Pressing this piece works the power switch of a toy quadcopter, 100,000 of which are made a year. It moves in a 6.2 mm square opening with 1 mm corners, in a roof panel. Measured from the top of the switch's 2 mm plunger, straight below the opening's centre, the panel's underside is 1.6 mm up and its outer skin about 3.3 mm up, falling 3.5° toward the tail. The switch needs 1.6 N, travels 0.25 mm and pushes back by itself. The piece must neither fall out nor hold the switch down, whatever the mould's tolerance.

Two faults have to be excluded: a switch held down at rest, and a button that drops out. A flange under the panel settles both. It is 7.4 mm square, so it overlaps the opening by 0.6 mm a side, and its top lies 0.2 mm below the panel when the button rests on the plunger.

The head is 5.8 mm square, with 0.2 mm of play a side, and its top follows the roof's slope so that it lies flush. Being square, though, it goes in four ways round, and only one is flush: turned end for end, its tail edge stands 0.35 mm proud. A groove 1 mm wide and 0.3 mm deep in the flange's underside therefore marks the side toward the tail, where the assembler sees it as the button goes in from below. A 1.8 mm pin in the middle meets the plunger. Round it, a 5 mm recess keeps the head from being one thick lump that would sink.

It is injection-moulded in ABS and parted at the flange's top. The gate is on the flange's edge, out of sight and clear of the sliding faces. The switch's own dome returns it, so no spring is needed.

The model, in CadQuery:

```python
"""Button, drawn in its place on the aircraft: the top of the switch's plunger is at (0, -19.8, 31.4), +y points to the tail and +z up."""

import math
import cadquery as cq

SPLIT_Z = 16  # where the upper shell meets the lower frame
DRAFT = 1
SPINE_ROWS = [(-27, 12.9, 11.1, 32.9, 10.2, 34.1, 35.1, 0), (-14, 12.8, 10.5, 31.9, 9.2, 33.6, 34.3, 0.1), (4, 12.7, 10.2, 29.6, 8.4, 31.8, 32.5, 0.3),
              (22, 12.5, 9.8, 27, 7.7, 29.2, 29.9, 0.4), (40, 12.3, 9.2, 24.1, 6.9, 25.7, 26.3, 0.4), (57, 12.2, 8.6, 20.3, 6.2, 21.4, 22, 0.3)]
BUTTON_W = 5.8
BUTTON_Y = -19.8
COLLAR_Z = 33  # underside of the panel round the button
FLANGE_PLAY = 0.2  # under the panel, so that the switch is never held down
FLANGE_Z = COLLAR_Z - FLANGE_PLAY
KEY_Z = 29.1
KEY_T = 0.8
SWITCH_H = 1.5


def lean(height, angle=DRAFT):
    return height * math.tan(math.radians(angle))


def post(x, y, d, start, end, taper):
    """A round pin of diameter d at height start; it narrows toward end by the taper."""
    height = end - start
    return cq.Workplane(obj=cq.Solid.makeCone(d / 2, d / 2 - lean(height, taper), height, cq.Vector(x, y, start)))


def hull_section(row):
    y, base, flank, flank_z, edge, edge_z, crown, step = row
    side = [
        (base, SPLIT_Z),
        (flank, flank_z),
        (edge + 0.25 * (flank - edge), edge_z - 0.25 * (edge_z - flank_z) - step - 0.05),
        (edge, edge_z),
    ]
    mirrored = [(-x, z) for x, z in reversed(side)]
    return (
        cq.Workplane("XZ", origin=(0, y, 0))
        .polyline(mirrored + side)
        .threePointArc((0, crown), (-edge, edge_z))
        .close()
        .val()
    )


def hull():
    """The fuselage's spine above the split."""
    return cq.Workplane(obj=cq.Solid.makeLoft([hull_section(row) for row in SPINE_ROWS]))


def rounded_well(width, length, y, radius, start, end):
    """A round-cornered block on the centre line."""
    return (
        cq.Workplane("XY", origin=(0, y, start))
        .box(width, length, end - start, centered=(True, True, False))
        .edges("|Z")
        .fillet(radius)
    )


flange = rounded_well(BUTTON_W + 1.6, BUTTON_W + 1.6, BUTTON_Y, 1.6, FLANGE_Z - 0.9, FLANGE_Z)

# groove that marks the side toward the tail
groove = (
    cq.Workplane("XY", origin=(0, BUTTON_Y + 3, FLANGE_Z - 0.9))
    .rect(1, 2)
    .extrude(0.3, taper=DRAFT)
)

button = (
    rounded_well(BUTTON_W, BUTTON_W, BUTTON_Y, 0.8, FLANGE_Z, 37)
    .intersect(hull())
    .union(flange)
    .cut(post(0, BUTTON_Y, 5, FLANGE_Z - 0.9, FLANGE_Z + 0.4, 3))
    .cut(groove)
    .union(post(0, BUTTON_Y, 1.8, KEY_Z + KEY_T + SWITCH_H, FLANGE_Z + 0.5, -DRAFT))
)

result = button
```
